Needed at 9,000 a year, three to a gearbox, this part keeps loose needles and pins from creeping out of the planetary stages while leaving neighbouring stages free to turn at different speeds. All three places offer 0.4 mm along the axis inside ring-gear teeth 17.5 mm across their tips, and a sun gear of up to 6.7 mm passes through the middle; in two places the part faces planets on a 5.7 mm radius whose needles reach 2.0 mm from each planet's centre, and in the third it faces 2 mm pins on a 6 mm radius. One of the places is backed only by a rim with an 11.5 mm hole, the gears are straight-toothed and so push only lightly along the axis, and everything runs in grease.

One flat ring can serve all three places, so a single blanking tool makes all 9,000 from spring steel strip.

The outside is 17.3 mm. The ring gear's tooth tips then centre the washer within 0.1 mm, and it needs no seat of its own.

The hole has to pass the 6.7 mm sun and still cover the needles, whose inner edge lies 5.7 − 2.0 = 3.7 mm from the axis. At 7 mm across, its edge lies at 3.5 mm, or 3.6 mm with the washer pushed fully to one side, so the needle ends stay covered and the sun runs free.

A thickness of 0.3 mm leaves 0.1 mm free in each place, so the washer doesn't clamp the planets. The hard strip gives the needle ends a smooth face, and it bridges the 11.5 mm hole where they would otherwise drop out.

The model, in OpenSCAD:

```openscad
// Thrust washer.

$fn = 96;

sun_hole = 7;  // passes the suns and covers the needles' ends
washer_od = 17.3;  // centred by the ring's tooth tips
washer_t = 0.3;
eps = 0.01;

module disc(d, start, end) {
    translate([0, 0, start])
        cylinder(d = d, h = end - start);
}

module bore(d, start, end) {
    disc(d, start - eps, end + eps);
}

difference() {
    disc(washer_od, 0, washer_t);
    bore(sun_hole, 0, washer_t);
}
```
